The lower hull is the bottom storey of a folding quadcopter's body and carries both rear arms on vertical 8 mm posts; each arm is 16 mm high and 18.6 mm wide with a 25.4 mm round root, locks 39° aft of sideways and folds 114° forward. Measured sideways, aft and up from the ground under the centre of the four motors, the posts stand at (±52.5, 81) with the arms' undersides 58.5 up, the upper frame seats 80 up on M3 screws at ±37 and −52.5, 22.5 and 61 aft, the autopilot's heat sink floats on grommets at ±14 and −61 and 6 aft, and a speed controller with holes 30.5 mm square hangs below, centred 30.8 aft. Thrust of 16 N, 193 mm from each post, bends the hinge outdoors at −20 to 45 °C; 150 hulls are needed a year.

The two hinges decide this piece. 16 N at 193 mm is 3.1 N m, which each post passes to two fork plates. I make the fork 27 mm high with 5.2 mm plates, which leaves the 16 mm arm 0.3 mm above and below. The post's seats are 19.7 mm apart, so each takes 157 N; the shallower, 2.6 mm deep, touches 2.1 mm of the post below its chamfer and sees about 9 MPa, which ABS bears.

Printing in ABS lets me grow forks, bosses and spring fingers out of one shell with 2 mm walls. It stands on its floor, and both holes of a fork are then bored in one set-up so that they line up. The upper finger is the arm's lock and the lower one a detent.

A 3.5 mm bulkhead just behind the posts carries the arms' moment from side to side. A rib in front and a web behind, both from wall to wall, stiffen the grommets' cups. The speed controller hangs from four lugs with inserts set from below, so it lies open for service.

CAD program (CadQuery, mm):

```python
"""Lower hull."""

import math
import cadquery as cq

MOTOR_XY = 202.5  # the motors stand on a 405 square
ARM_L, SWEEP = 193, 39  # hinge to motor; angle of an open arm from the x axis
PIVOT_X = MOTOR_XY - ARM_L * math.cos(math.radians(SWEEP))
PIVOT_Y = MOTOR_XY - ARM_L * math.sin(math.radians(SWEEP))
FOLD_REAR = 114
STOREY = 27  # height of the hull, of the frame and of each fork
KEEL = 53
SEAM = KEEL + STOREY
DECK = SEAM + STOREY
HALF_W = 44
WALL = 2
M3_CLEAR = 3.4
M2_INSERT = 3
M25_INSERT = 3.5
M3_INSERT = 4
INSERT_HOLE_L = 5
M3_SINK = 6.7
M2_BOSS = 6.4
M25_BOSS = 7
M3_BOSS = 8
LEAD_IN = 0.3
FORK_R, FORK_PLATE, FORK_BLEND, FORK_END, FORK_CORNER, FORK_MOUTH = 14, 5.2, 8, 30, 1, 0.8
REAR_SHOULDER, REAR_POCKET = [(FORK_END, 14), (16, 16.3), (12.7, 29.3)], [(9.5, 12.5), (14, 12.5), (11.2, 23.4), (5, 16)]
FINGER_S, FINGER_ROOT, FINGER_TIP = 19.3, 8.7, -13
FINGER_T, FINGER_BLEND, FINGER_CORNER = 2.2, 2, 2
LATCH_T = 2
LATCH_HOOK = 1.5
LATCH_FLAT = 1.2
LATCH_PLAY = 0.25
LATCH_RELIEF, LATCH_RELIEF_H = 11.8, 3  # the groove that lengthens it into the stop wall
BARB, BARB_FLAT, BARB_RISE, BARB_PLAY = 0.9, 1, 1.7, 0.25  # the play keeps the thrust off the finger
RAMP_W = 2.6
RAMP_H = 1.3
PIN_D = 8
PIN_FLATS = 10
PIN_HEAD_T = 1.6
PIN_WEB = 2.6  # of the upper plate, clamped between the post's end and the whole cone of the screw's head
WIRE_WINDOW, WIRE_WINDOW_H = (70, 79.5), 13.2  # for the motor's wires
ARM_W = 18.6
ARM_H = 16
ARM_Z = (STOREY - ARM_H) / 2
ROOT_R = 12.7
HULL_FRONT, HULL_REAR, TAIL_HALF, TAIL_END, HULL_CORNER = -77, 112, 33.3, 129, 6.5
FLOOR = KEEL + WALL
LOW_BOSS = 4.4  # from the keel, for the inserts that are set from below
BILGE_W, BILGE_H, BILGE_END = 2.7, 6.7, 56
LOBE_X, LOBE_Y, LOBE_D, LOBE_Z, LOBE_EDGE = 25.3, -85.3, 13.4, 57.5, 2.5
LOBE_HOLLOW = [(4.6, 61), (4.6, 72.4), (0, 77)]  # half of its gabled section
LEAD_SLOT, LEAD_SLOT_Z = (-35, -28), (58, 72)  # passes the camera leads with their plugs on
PEG_X, PEG_D, PEG_H = 27.6, 3, 2.5
FRAME_SCREWS = [(side * 37, y) for y in (-52.5, 22.5, 61) for side in (1, -1)]
CARD_SLIT = (22, 2.8)  # tall enough for a microSD card whatever the print scatters
VENTS = 7
VENT_PITCH = 5
VENT_W = 2.2
TAIL_VENT_L = 12
BULKHEAD_Y, BULKHEAD_TOP = (85.5, 89), 70.4  # carries the rear arms' moment across the hull
BULKHEAD_WINDOW, SHELF_T = (17, 9.4), 2.4  # the window passes the speed controller's XT60
POD_HATCH, LEAD_HATCH, PLUG_HATCH = ((-27, 27), (14.5, 44.5)), ((-9, 9), (42, 72)), ((24, 37.6), (66, 76))  # openings in the floor
POD_SCREWS = [(side * x, y) for x, y in ((30, 8), (19, 74.5)) for side in (1, -1)]
BAY_SCREWS = [(side * 33, 98) for side in (1, -1)]
XT60 = (15.6, 8.1, 16)
PAIR_X = 20
PAIR_Y = 94
BOARD_T, PILOT_Y, POWER_Y = 1.6, -3.5, -4
STACK_Y = -24
MODULE_T = 1.2
MODULE_GAP = 3
DAMPER_HOLE = 6
DAMPER_PANEL = 1.5
SHOULDER_L = 4
DAMPER_WELL, DAMPER_BOSS, RIB_W = 11, 15, 6
WEB_Y, WEB_TOP, WEB_WINDOW = (11.4, 13.6), 69, ((18, 31), (60.4, 66.2))  # its windows pass the front motors' sockets
SINK_Y = PILOT_Y + STACK_Y
SINK_Z = 61.4
SINK_POST = 5.2
RIB_TOP = SINK_Z - (SHOULDER_L - DAMPER_PANEL) / 2
DAMPERS = [(x, y) for x in (14, -14) for y in (33.5, -33.5)]
SINK_WINDOW = (34, 46)
MODULE_Z = SINK_Z + SINK_POST
PILOT_Z = MODULE_Z + MODULE_T + MODULE_GAP
CARD_Y = -10.5
PORT_Y = {"module": 2.5, "processor": 15}
USB_SHELL = (8.9, 3.2, 7.3)
USB_WINDOW = (12.8, 7.2)
PORT_Z = PILOT_Z + BOARD_T + USB_SHELL[1] / 2
POWER_Z = 62.4
POWER_HOLES = [(x, y) for x in (15, -15) for y in (55.5, 84)]
ESC_Y = 30.8
ESC_PITCH = 30.5
ESC_HOLES = [(x * ESC_PITCH / 2, ESC_Y + y * ESC_PITCH / 2) for x in (1, -1) for y in (1, -1)]
FLOW_AT, FLOW_Z, FLOW_PITCH, FLOW_WINDOW = (32.5, -22), 57.4, 20, (8, 12)
FLOW_SCREWS = [(FLOW_AT[0], FLOW_AT[1] + side * FLOW_PITCH / 2) for side in (1, -1)]
RADIO_Y = 110
RADIO_SIZE = (47, 28, 8)
COOLER_SCREWS = [(x, y) for x in (28.2, -28.2) for y in (9, -9)]


def block(x, y, z, corner=0):
    """A box between the given limits, with its upright edges rounded."""
    size = abs(x[1] - x[0]), abs(y[1] - y[0]), abs(z[1] - z[0])
    body = cq.Workplane("XY", origin=(min(x), min(y), min(z))).box(*size, centered=False)
    return body.edges("|Z").fillet(corner) if corner else body


def rounds(points, d, span):
    """Bosses or holes at points of the plan, between two heights."""
    return cq.Workplane("XY", origin=(0, 0, min(span))).pushPoints(points).circle(d / 2).extrude(abs(span[1] - span[0]))


def prism(points, span, plane="XY"):
    """A polygon on a plane, drawn out between two heights above it."""
    return cq.Workplane(plane).workplane(offset=min(span)).polyline(points).close().extrude(abs(span[1] - span[0]))


def turned(points, at=(0, 0, 0)):
    """A profile of radii and heights, revolved about z."""
    return cq.Workplane("XZ").polyline(points).close().revolve(360, (0, 0, 0), (0, 1, 0)).translate(at)


def seats(points, z, d, depth=INSERT_HOLE_L, way=-1):
    """Holes with a lead-in, for inserts and pins, that enter at height z and run down (-1) or up (1)."""
    seat = turned([(0, 0), (d / 2 + LEAD_IN, 0), (d / 2, way * LEAD_IN), (d / 2, way * depth), (0, way * depth)]).val()
    return cq.Workplane("XY", origin=(0, 0, z)).pushPoints(points).eachpoint(lambda loc: seat.moved(loc), True)


def about(size, middle=0):
    return middle - size / 2, middle + size / 2


def both_sides(half):
    return half + [(-x, y) for x, y in reversed(half) if x]


def shifted(points, dy):
    return [(x, y + dy) for x, y in points]


HINGE = cq.Plane(
    origin=(PIVOT_X, PIVOT_Y, 0),
    xDir=(math.cos(math.radians(SWEEP)), math.sin(math.radians(SWEEP)), 0),
    normal=(0, 0, 1),
)
HINGE_ACROSS = cq.Plane(origin=HINGE.origin, xDir=HINGE.yDir, normal=HINGE.xDir)
PIVOT = [(PIVOT_X, PIVOT_Y)]


def fork_block(shoulder):
    """The rear left fork before its gap is cut: knuckle, stop wall and fingers."""
    kerf = FINGER_S - FORK_R
    blend = HALF_W + FORK_BLEND, PIVOT_Y - FORK_R - FORK_BLEND
    outline = [(0, 0), (FINGER_S, 0), (FINGER_S, FINGER_TIP), (FORK_END, FINGER_TIP), *shoulder, (-5, 11)]
    fork = (
        prism(outline, (0, STOREY), HINGE)
        .edges("|Z")
        .filter(lambda e: HINGE.toLocalCoords(e.Center()).y > FINGER_TIP / 2)
        .fillet(FORK_CORNER)
        .edges("|Z")
        .filter(lambda e: HINGE.toLocalCoords(e.Center()).y < FINGER_TIP / 2)
        .fillet(FINGER_CORNER)
    )
    slot = (
        cq.Workplane(HINGE)
        .center(FORK_R + kerf / 2, (FINGER_ROOT - kerf / 2 + FINGER_TIP) / 2)
        .slot2D(FINGER_ROOT + kerf / 2 - FINGER_TIP, kerf, 90)
        .extrude(STOREY)
    )
    return (
        fork.cut(slot)
        .union(block((HALF_W - 1, blend[0]), (blend[1], PIVOT_Y), (0, STOREY)))
        .cut(rounds([blend], 2 * FORK_BLEND, (0, STOREY)))
        .union(rounds(PIVOT, 2 * FORK_R + 0.1, (0, STOREY)))
    )


def fork_gap(fold, pocket):
    """The room that the arm sweeps between its two stops, with the lead-in, the latch and the detent, the pin's seats, the wire window and the shoulder's pocket."""
    gap, side, reach = (FORK_PLATE, STOREY - FORK_PLATE), ARM_W / 2, FORK_END + 2
    cos, sin = math.cos(math.radians(-fold)), math.sin(math.radians(-fold))
    folded = [(s * cos + side * sin, s * sin - side * cos) for s in (reach, 0)]
    sweep = [(0, side), (reach, side), (reach, -reach), *folded]
    flank = lambda z: RAMP_W - side - (z + BARB_PLAY - ARM_Z) * RAMP_W / RAMP_H  # the barb faces the arm's bevel
    crest, heel = ARM_Z + BARB, FORK_PLATE - 0.2
    barb = [(flank(heel) + 1, 0), (flank(heel), heel), (flank(crest), crest), (flank(crest) - BARB_FLAT, crest), (FINGER_TIP, crest - BARB_RISE), (FINGER_TIP, 0)]
    face, under = -side - LATCH_PLAY, STOREY - LATCH_T
    hook = [(face, STOREY), (face, under - LATCH_HOOK), (face - LATCH_FLAT, under - LATCH_HOOK), (FINGER_TIP, under), (FINGER_TIP, STOREY)]
    mouth = turned(
        [(FORK_R - 1.5, gap[0]), (FORK_R + 0.5, gap[0] - FORK_MOUTH), (FORK_R + 0.5, gap[1] + FORK_MOUTH), (FORK_R - 1.5, gap[1])],
        (PIVOT_X, PIVOT_Y, 0),
    ).intersect(prism([(0, 0), (reach, 0), (reach, -reach), folded[0]], (0, STOREY), HINGE))
    start = (FORK_R + FINGER_S) / 2
    between = (
        cq.Workplane(HINGE_ACROSS)
        .workplane(offset=start)
        .moveTo(FINGER_TIP - 1, FINGER_T)
        .lineTo(side - FINGER_BLEND, FINGER_T)
        .tangentArcPoint((FINGER_BLEND, FINGER_BLEND))
        .lineTo(side, under)
        .lineTo(FINGER_TIP - 1, under)
        .close()
        .extrude(reach - start)
    )
    relief = (
        cq.Workplane(HINGE_ACROSS)
        .workplane(offset=start)
        .center(0, under - LATCH_RELIEF_H / 2)
        .slot2D(2 * LATCH_RELIEF, LATCH_RELIEF_H)
        .extrude(reach - start)
    )
    room = (
        prism(sweep, gap, HINGE)
        .union(rounds(PIVOT, 2 * ROOT_R + 0.6, gap))
        .union(mouth)
        .union(between.union(relief))
    )
    for profile in (barb, hook):
        room = room.cut(prism(profile, (FINGER_S, FORK_END), HINGE_ACROSS))
    # keeps the post from turning
    flats = cq.Workplane(HINGE).polygon(6, (PIN_FLATS + 0.4) / math.cos(math.radians(30))).extrude(PIN_HEAD_T)
    return (
        room.union(block((HALF_W - 9, HALF_W - 0.2), WIRE_WINDOW, about(WIRE_WINDOW_H, STOREY / 2)))
        .union(prism(pocket, (0, STOREY - FINGER_T), HINGE).edges("|Z").fillet(FORK_CORNER))
        .union(rounds(PIVOT, PIN_D, (0, STOREY - PIN_WEB)))
        .union(rounds(PIVOT, M3_CLEAR, (0, STOREY)))
        .union(turned([(0, 0), (M3_SINK / 2, 0), (0, -M3_SINK / 2)], (PIVOT_X, PIVOT_Y, STOREY)))
        .union(flats)
    )


def fork_pair(shape, z):
    left = shape.translate((0, 0, z))
    return left.union(left.mirror("YZ"))


def hull_plan(inset, z):
    half, rear, tail = HALF_W - inset, HULL_REAR - 2 * inset, TAIL_HALF - inset
    outline = both_sides([(half, HULL_FRONT + inset), (half, rear), (tail, rear + 4), (tail, TAIL_END - inset)])
    return prism(outline, (z, z + STOREY)).edges("|Z").edges("<Y or >Y").fillet(HULL_CORNER - inset)


power_holes, cooler_screws, dampers = shifted(POWER_HOLES, POWER_Y), shifted(COOLER_SCREWS, RADIO_Y), shifted(DAMPERS, SINK_Y)

hollow = (
    hull_plan(WALL, FLOOR)
    .intersect(prism(both_sides([(HALF_W - 4.2, FLOOR), (HALF_W, FLOOR + 10), (HALF_W, DECK)]), about(300), "XZ"))
    .cut(rounds([(side * PIVOT_X, PIVOT_Y) for side in (1, -1)], 2 * (FORK_R + 1), (KEEL, DECK)))
    .cut(block(about(2 * HALF_W), BULKHEAD_Y, (FLOOR, BULKHEAD_TOP)))
    .union(block(about(BULKHEAD_WINDOW[0]), BULKHEAD_Y, (FLOOR, FLOOR + BULKHEAD_WINDOW[1])))
)
for side in (1, -1):
    hollow = hollow.cut(block(about(XT60[0], side * PAIR_X), (BULKHEAD_Y[1], PAIR_Y), (BULKHEAD_TOP - SHELF_T, BULKHEAD_TOP)))
    hollow = hollow.union(prism([(side * LOBE_X + x, z) for x, z in both_sides(LOBE_HOLLOW)], (-HULL_FRONT - WALL, 3 - LOBE_Y), "XZ"))
# a rib in front and a web behind, from wall to wall, carry the cups of the autopilot's grommets
hollow = hollow.cut(block(about(2 * HALF_W), about(RIB_W, dampers[1][1]), (FLOOR, RIB_TOP)))
hollow = hollow.cut(block(about(2 * HALF_W), WEB_Y, (FLOOR, WEB_TOP)))
for side in (1, -1):
    hollow = hollow.union(block([side * x for x in WEB_WINDOW[0]], WEB_Y, WEB_WINDOW[1]))
hollow = hollow.cut(rounds(dampers, DAMPER_BOSS, (FLOOR, RIB_TOP)))

lobe = (
    block(about(LOBE_D), (LOBE_Y - LOBE_D / 2, HULL_FRONT + 8), (LOBE_Z, SEAM), LOBE_D / 2 - 0.5)
    .faces("<Z")
    .edges()
    .chamfer(LOBE_EDGE)
)

hull = hull_plan(0, KEEL)
# the bilge chamfer runs out ahead of the rear forks
for side in (1, -1):
    sections = [
        cq.Wire.makePolygon(
            [
                cq.Vector(side * (HALF_W - BILGE_W * size), y, KEEL),
                cq.Vector(side * HALF_W, y, KEEL + BILGE_H * size),
                cq.Vector(side * (HALF_W + 1), y, KEEL - 1),
            ],
            close=True,
        )
        for y, size in ((HULL_FRONT - 1, 1), (-13, 1), (BILGE_END, 0.05))
    ]
    hull = hull.cut(cq.Workplane(obj=cq.Solid.makeLoft(sections, True)))
hull = hull.cut(prism([(HULL_FRONT, KEEL + 2.4), (HULL_FRONT, KEEL), (HULL_FRONT + 1.6, KEEL)], about(2 * HALF_W), "YZ"))
# chin lobes behind the gimbal cheeks, with the pegs that locate the frame
for side in (1, -1):
    hull = hull.union(lobe.translate((side * LOBE_X, 0, 0)))
    hull = hull.union(turned([(0, 0), (PEG_D / 2, 0), (PEG_D / 2, PEG_H - 0.5), (PEG_D / 2 - 0.5, PEG_H), (0, PEG_H)], (side * PEG_X, LOBE_Y, SEAM)))
hull = hull.union(fork_pair(fork_block(REAR_SHOULDER), KEEL))
hull = hull.cut(hollow)
hull = hull.cut(fork_pair(fork_gap(FOLD_REAR, REAR_POCKET), KEEL))
# bosses
for x, y in FRAME_SCREWS + BAY_SCREWS:
    side, inner = math.copysign(1, x), abs(x) - M3_BOSS / 2
    section = [(inner, SEAM), (inner, SEAM - 6), (HALF_W - 1, SEAM - 5 + inner - HALF_W), (HALF_W - 1, SEAM)]
    hull = hull.union(prism([(side * u, z) for u, z in section], about(M3_BOSS, -y), "XZ"))
hull = (
    hull.union(rounds(power_holes, M25_BOSS, (FLOOR, POWER_Z)))
    .union(rounds(FLOW_SCREWS, M2_BOSS, (FLOOR, FLOW_Z)))
    .union(rounds(POD_SCREWS + cooler_screws, M3_BOSS, (FLOOR, KEEL + LOW_BOSS)))
    .cut(seats(FRAME_SCREWS + BAY_SCREWS, SEAM, M3_INSERT))
    .cut(seats(power_holes, POWER_Z, M25_INSERT, INSERT_HOLE_L + 0.4))
    .cut(seats(FLOW_SCREWS, FLOW_Z, M2_INSERT))
)
# openings in the floor for the sink, the pod, the motor plugs, the flow sensor and the radio
hull = (
    hull.cut(block(about(SINK_WINDOW[0]), about(SINK_WINDOW[1], SINK_Y), (KEEL, FLOOR), 1))
    .cut(block(*POD_HATCH, (KEEL, FLOOR), 3))
    .cut(block(*LEAD_HATCH, (KEEL, FLOOR), 2))
)
for side in (1, -1):
    hull = hull.cut(block([side * x for x in PLUG_HATCH[0]], PLUG_HATCH[1], (KEEL, FLOOR), 1))
hull = hull.cut(block(about(FLOW_WINDOW[0], FLOW_AT[0]), about(FLOW_WINDOW[1], FLOW_AT[1]), (KEEL, FLOOR), 1))
hull = hull.cut(block(about(RADIO_SIZE[0] + 1), about(RADIO_SIZE[1] + 1, RADIO_Y), (KEEL, FLOOR), 1.5))
# the speed controller hangs from four lugs, so that it lies open when the pod is off
for x, y in ESC_HOLES:
    hull = hull.union(block(about(M25_BOSS, x), about(M25_BOSS, y), (KEEL, KEEL + LOW_BOSS), 3))
hull = (
    hull.cut(seats(ESC_HOLES, KEEL, M25_INSERT, LOW_BOSS, 1))
    .cut(seats(POD_SCREWS + cooler_screws, KEEL, M3_INSERT, LOW_BOSS, 1))
    .cut(seats(dampers, KEEL, DAMPER_WELL, RIB_TOP - DAMPER_PANEL - KEEL, 1))
    .cut(rounds(dampers, DAMPER_HOLE, (KEEL, RIB_TOP)))
)
# window of the service ports
for y in PORT_Y.values():
    hull = hull.cut(block((-HALF_W, -HALF_W + WALL + 0.5), about(USB_WINDOW[0], PILOT_Y + y), about(USB_WINDOW[1], PORT_Z)))
# card slit in the left side; camera leads past the right lobe
hull = hull.cut(block((HALF_W - 3, HALF_W), about(CARD_SLIT[0], PILOT_Y + CARD_Y), about(CARD_SLIT[1], PILOT_Z + BOARD_T + 1)))
hull = hull.cut(block(LEAD_SLOT, (LOBE_Y - LOBE_D, HULL_FRONT + WALL), LEAD_SLOT_Z))
# air leaves by the tail
vents = (
    cq.Workplane("XZ", origin=(0, TAIL_END, (FLOOR + SEAM) / 2))
    .rarray(VENT_PITCH, 1, VENTS, 1)
    .slot2D(TAIL_VENT_L, VENT_W, 90)
    .extrude(WALL)
)
hull = hull.cut(vents)

# the hull has its own x toward the tail, along the printer's bed
result = hull.rotate((0, 0, 0), (0, 0, 1), -90)
```
